- Joins a drone's landing leg to its skid tube, and is the point that touches the ground.
- Datum: the skid's axis.
- Skid: thin-walled tube, 8 mm across. It must be held fast, yet come off again.
- Leg: hollow, 14 × 8 mm outside and 12.4 × 6.4 mm inside. It ends 21.5 mm up from the datum, its axis 2.5 mm to the outer side. The joint is bonded.
- Ground: 6.5 mm below the skid's axis.
- Load: 86 N upward on landing, with perhaps half of that sideways from scraping.
- Grit, wet grass, knocks.
- Quantity: 1,200 a year.

The skid must slide in and then be gripped without crushing its thin wall. A split eye with one M3 screw does that: the bore is 8.1 mm, and the slit is 3 mm wide. The screw sits 9.5 mm from the skid's axis, through a clear hole in one jaw into a thread in the other.

I mill it from 6061-T6, since profile, bore and slit all run one way and come from one side. It is anodised. The eye's outer radius is 6.5 mm, which sets the ground height and leaves 2.45 mm of metal round the bore. It is 14 mm wide, flush with the leg.

A tongue of 12.1 × 6.1 mm, 10 mm long, enters the leg with 0.15 mm a side for glue. Its end is chamfered. The jaw below the leg is 5 mm thick; scraping with 43 N at the ground gives 43 × 23 / 58 mm³ = 17 MPa there.

CAD program (build123d, mm):

```python
"""Skid eye."""

import functools
from math import cos, radians, sin
from build123d import *

ARM_HEIGHT = 290
M3_CLEAR = 3.4
BELLY_Z = -44
LEAD_IN = 0.5
LEG_W = 14
LEG_T = 8
LEG_WALL = 0.8
LEG_KNEE, LEG_BOW_R, LEG_BOW, LEG_FOOT = 51, 224, 82, 20  # side view
SKID_D = 8
EYE_R, EYE_PLAY, EYE_SLIT, EYE_SCREW_AT, EYE_JAW, EYE_CORNER = 6.5, 0.1, 3, 9.5, 13.5, 1
TONGUE_L, TONGUE_PLAY = 10, 0.3
RAIL_H = 10
RAIL_WALL = 0.8
TONGUE_W, TONGUE_T = (size - 2 * LEG_WALL - TONGUE_PLAY for size in (LEG_W, LEG_T))
RAIL_BOTTOM = ARM_HEIGHT + BELLY_Z - RAIL_H
LEG_HEIGHT = RAIL_BOTTOM + RAIL_WALL + LEG_T / 2
EYE_OFFSET = EYE_R - LEG_T / 2
DOWN_LEG, INWARD = Vector(cos(radians(LEG_BOW)), 0, -sin(radians(LEG_BOW))), Vector(-sin(radians(LEG_BOW)), 0, -cos(radians(LEG_BOW)))
LEG_END = Vector(LEG_KNEE, 0, LEG_HEIGHT - LEG_BOW_R) - INWARD * LEG_BOW_R + DOWN_LEG * LEG_FOOT
EYE_L = (EYE_R - (LEG_END + INWARD * EYE_OFFSET).Z) / DOWN_LEG.Z
STANDING = (Align.CENTER, Align.CENTER, Align.MIN)
HANGING = (Align.CENTER, Align.CENTER, Align.MAX)


@functools.cache
def make_skid_eye():
    """The leg's end, hooked round the skid (along z) and drawn shut by a screw; x points up the leg and y outward."""
    shoulder = EYE_JAW + EYE_SLIT
    with BuildPart() as eye:
        with BuildSketch() as side:
            Circle(EYE_R)
            for length, y in ((EYE_L, EYE_SLIT / 2), (EYE_JAW, -EYE_R)):
                with Locations((0, y)):
                    Rectangle(length, EYE_R - EYE_SLIT / 2, align=Align.MIN)
            with Locations((shoulder, EYE_OFFSET)):
                Rectangle(EYE_L - shoulder, LEG_T, align=(Align.MIN, Align.CENTER))
            fillet(side.vertices().sort_by_distance((EYE_JAW, -EYE_R, 0))[0], EYE_CORNER)
            fillet(side.vertices().sort_by_distance((shoulder, EYE_SLIT / 2, 0))[0], EYE_SLIT / 2)
            Rectangle(EYE_JAW, EYE_SLIT, align=(Align.MIN, Align.CENTER), mode=Mode.SUBTRACT)
            Circle((SKID_D + EYE_PLAY) / 2, mode=Mode.SUBTRACT)
        extrude(amount=LEG_W / 2, both=True)
        with BuildSketch(Plane.YZ.offset(EYE_L)):
            with Locations((EYE_OFFSET, 0)):
                Rectangle(TONGUE_T, TONGUE_W)
        extrude(amount=TONGUE_L)
        chamfer(eye.faces().sort_by(Axis.X)[-1].edges(), LEAD_IN)
        with Locations(Pos(EYE_SCREW_AT, 0, 0) * Rot(X=90)):
            Cylinder(M3_CLEAR / 2, EYE_R, align=STANDING, mode=Mode.SUBTRACT)
            Cylinder(3 / 2, EYE_R, align=HANGING, mode=Mode.SUBTRACT)
    return eye.part


result = make_skid_eye()
```
